This housing forms a robot's wrist between roll and tilt axes; sizes run from their crossing. Its rear face, 246 mm back, bolts to a reducer output with a 94 mm spigot and eight M10 on a 120 circle, and between its arms swings a body 158 mm wide. On the tilt axis, one side takes a reducer (body 140, flange 172 seated 98 mm off the middle, eight M8 on a 156 circle) and the other a 50 mm bearing carrier; on a cross axis 170 mm back sit carriers of 84 and 50 mm. Outside these, each side houses three 16 mm wide gears in oil, 80, 100 and 80 mm across, at 0, 85 and 170 mm back. Four M5 hold each carrier, on a 99 circle for the 84 mm one and a 65 circle for the others. Two rubber buffers on M8 studs, 36 mm across and 7 thick, must stop the swinging body just past 125° of tilt either way. The rear face sees about 1 kNm of bending and 1.5 kNm of twist, each kilogram here loads the shoulder with 27 Nm, and 120 are needed a year.

Weight this far out is expensive, and the load is modest: 1 kNm of bending puts 4 × 1000/(8 × 0.12) = 4.2 kN on a rear screw, and friction carries the twist. So the fork is aluminium A356. At 120 a year it is sand cast, with one core for both gear pockets, the bridge and the neck.

The legs stand 166 mm apart and leave the swinging body 4 mm on each side. Each leg carries a gear pocket 32 mm deep that opens outward, so gears go in from the side and a flat cover closes them. The near pocket clears the gear tips by 5 mm. The far one is wider, because the reducer's flange has to pass through it. A 15 mm rim round each pocket takes M5 cover screws and the sealing face.

All seats are milled from three sides: left, right and rear. The bridge between the legs also has two flats for the rubber buffers that end the tilt.

CAD program (CadQuery, mm):

```python
"""Fork."""

import math
import cadquery as cq

PITCH = {5: 0.8, 8: 1.25, 10: 1.5}
LEAD = 1                              # lead-in chamfer of seats and spigots
R4_CARRIER = 160
R4_SPIGOT = 94                        # centring on the carrier's face
R5_D = 172                            # case flange
R5_PILOT = 140                        # case body
R5_FLANGE = 12
SPIGOT = 6                            # of the centring spigot on a reducer's carrier
SPUR_MODULE = 2.5
SPUR_TEETH = 30
IDLER_TEETH = 38
CROSS = SPUR_MODULE * (SPUR_TEETH + IDLER_TEETH)                           # cross axis, behind the tilt axis
MITRE_BACK = 58
FORK_BACK = -246
GAP = 83
NEAR_FLOOR = 96
NEAR_FACE = 128
FAR_FLOOR = 112
FAR_FACE = 144
A5_Y = -110
FAR_LEG = [(0, 0, 104), (-CROSS, 0, 74)]
NEAR_LEG = [(0, 0, 60), (-CROSS / 2, 0, 70), (-CROSS, 0, 60), (-CROSS / 2, 0, 70)]
RIM = 15                              # of a leg, round its gear pocket


def polar(r, angle):
    return (r * math.cos(math.radians(angle)), r * math.sin(math.radians(angle)))


def ring(pcd, count, start=0.0):
    return [polar(pcd / 2, start + k * 360 / count) for k in range(count)]


def facing(way, x=0.0, y=0.0, z=0.0):
    """The plane through a point that looks along an axis; its own x is the part's x, or y on an end face."""
    out = tuple((1 if way[0] == "+" else -1) * (way[1] == c) for c in "XYZ")
    return cq.Plane((x, y, z), (0, 1, 0) if way[1] == "X" else (1, 0, 0), out)


def spun(profile, plane):
    """The solid that a closed (radius, height) outline sweeps about the plane's z."""
    solid = cq.Workplane("XZ").polyline(profile).close().revolve(360, (0, 0, 0), (0, 1, 0))
    return solid.val().moved(cq.Location(plane))


def seat(plane, d, mouth):
    """A machined bore; the plane is its floor. mouth: the height of its lead-in."""
    r = d / 2
    return spun([(0, 0), (r, 0), (r, mouth - LEAD), (r + LEAD, mouth), (r + LEAD, mouth + 1), (0, mouth + 1)], plane)


def leg(circles, plane, height, inside=0.0):
    """A band drawn round circles (x, y, radius), which are listed anticlockwise, and extruded."""
    circles = [(x, y, r - inside) for x, y, r in circles]
    runs = []
    for (x0, y0, r0), (x1, y1, r1) in zip(circles, circles[1:] + circles[:1]):
        angle = math.degrees(math.atan2(y1 - y0, x1 - x0) - math.acos((r0 - r1) / math.hypot(x1 - x0, y1 - y0)))
        u, v = polar(1, angle)
        runs.append(((x0 + r0 * u, y0 + r0 * v), (x1 + r1 * u, y1 + r1 * v)))
    band = cq.Workplane(plane).moveTo(*runs[0][0])
    for (_, b), (c, _) in zip(runs, runs[1:] + runs[:1]):
        band = band.lineTo(*b).tangentArcPoint(c, relative=False)
    return band.close().extrude(height)


def drill(body, plane, at, d, depth):
    """Plain holes, reamed or tapped right through."""
    return body.cut(cq.Workplane(plane).pushPoints(at).circle(d / 2).extrude(-depth))


def tap(body, plane, at, m, depth):
    """Blind tapped holes; depth is the thread's, and the drill goes three pitches deeper."""
    body = drill(body, plane, at, m - PITCH[m], depth + 3 * PITCH[m])
    return drill(body, plane, at, m, depth)


NEAR_PLANE, FAR_PLANE = facing("+Y", y=NEAR_FACE), facing("-Y", y=-FAR_FACE)
FORK_REAR = facing("-X", FORK_BACK)
NEAR_RIM = [(52, 0), *[p for s in (1, -1) for p in ((14, s * 50), (-CROSS / 2, s * 62.5), (-CROSS - 14, s * 50))], (-CROSS - 52, 0)]
FAR_RIM = [(96.5, 0), *[p for s in (1, -1) for p in (polar(96.5, s * 55), (-52, s * 88.5), (-128, s * 75), (-CROSS - 40, s * 53))]]
NEAR_DOWELS, FAR_DOWELS = [(-42, 57.5), (-128, -57.5)], [(-90, 82), (-90, -82)]
BUFFER_FLATS = [
    cq.Plane((-CROSS + polar(52, angle)[0], 0, polar(52, angle)[1]), (0, -1, 0), (polar(1, angle)[0], 0, polar(1, angle)[1]))
    for angle in (36, -36)
]

# the legs
fork = leg(NEAR_LEG, NEAR_PLANE, -(NEAR_FACE + 10 - GAP))
fork = fork.union(leg(FAR_LEG, FAR_PLANE, -(FAR_FACE + 10 - GAP)))

# the gap between the legs, with draft
gap = (
    cq.Workplane("YZ", origin=(-260, 0, 0))
    .polyline([(GAP, 0), (GAP + 4, 120), (-GAP - 4, 120), (-GAP, 0), (-GAP - 4, -120), (GAP + 4, -120)])
    .close()
    .extrude(400)
)
fork = fork.cut(gap)

# the cross tube and the hub on the reducer
fork = fork.union(cq.Workplane(facing("+Y", -CROSS)).circle(110 / 2).extrude(GAP + 8, both=True))
fork = fork.union(cq.Workplane(obj=spun(
    [(0, 0), (R4_CARRIER / 2, 0), (R4_CARRIER / 2, 20), (R4_CARRIER / 2 - 6, 30), (50, 64), (0, 66)],
    facing("+X", FORK_BACK),
)))
for plane in BUFFER_FLATS:
    fork = fork.cut(cq.Workplane(obj=spun([(0, 0), (20, 0), (35, 5), (0, 5)], plane)))

# the cast room inside
cross_room = (
    cq.Workplane(facing("+Y", -CROSS, -MITRE_BACK - 2))
    .circle(82 / 2)
    .extrude(26 + MITRE_BACK + 2)
    .faces(">Y")
    .chamfer(3)
)
fork = fork.cut(cross_room)
fork = fork.cut(cq.Workplane(FORK_REAR).circle(83 / 2).extrude(FORK_BACK + CROSS + 10))

# gear pockets
fork = fork.cut(leg(NEAR_LEG, NEAR_PLANE, -(NEAR_FACE - NEAR_FLOOR), RIM))
fork = fork.cut(leg(FAR_LEG, FAR_PLANE, -(FAR_FACE - FAR_FLOOR), RIM))

# machined seats
r5_seat = facing("-Y", y=A5_Y + R5_FLANGE)
fork = fork.cut(cq.Workplane(r5_seat).circle((R5_D + 2) / 2).extrude(FAR_FLOOR + A5_Y + R5_FLANGE + 1))
for plane, d, mouth in (
    (facing("+Y", 0, GAP - 2), 50, NEAR_FLOOR - GAP + 2),
    (facing("+Y", -CROSS, 24), 50, NEAR_FLOOR - 24),
    (facing("-Y", y=2 - GAP), R5_PILOT, 2 - A5_Y - R5_FLANGE - GAP),
    (facing("-Y", -CROSS, -MITRE_BACK), 84, FAR_FLOOR - MITRE_BACK),
    (facing("-X", FORK_BACK + SPIGOT + 1), R4_SPIGOT, SPIGOT + 1),
):
    fork = fork.cut(cq.Workplane(obj=seat(plane, d, mouth)))

# holes in the rear face
fork = tap(fork, FORK_REAR, ring(120, 8, 22.5), 10, 21)

# holes in the near leg
fork = tap(fork, NEAR_PLANE, NEAR_RIM, 5, 12)
fork = drill(fork, facing("+Y", y=NEAR_FLOOR), ring(65, 4, 45), 5, NEAR_FLOOR - GAP)
fork = tap(fork, facing("+Y", -CROSS, NEAR_FLOOR), ring(65, 4, 45), 5, 13)
fork = drill(fork, NEAR_PLANE, NEAR_DOWELS, 5, 9)

# holes in the far leg
fork = tap(fork, FAR_PLANE, FAR_RIM, 5, 12)
fork = tap(fork, facing("-Y", -CROSS, -FAR_FLOOR), ring(99, 4, 45), 5, 13)
fork = drill(fork, r5_seat, ring(156, 8, 22.5), 8, -A5_Y - R5_FLANGE - GAP)
fork = drill(fork, FAR_PLANE, FAR_DOWELS, 5, 9)

# buffer threads
for plane in BUFFER_FLATS:
    fork = drill(fork, plane, [(0, 0)], 8, 11.5)

result = fork
```
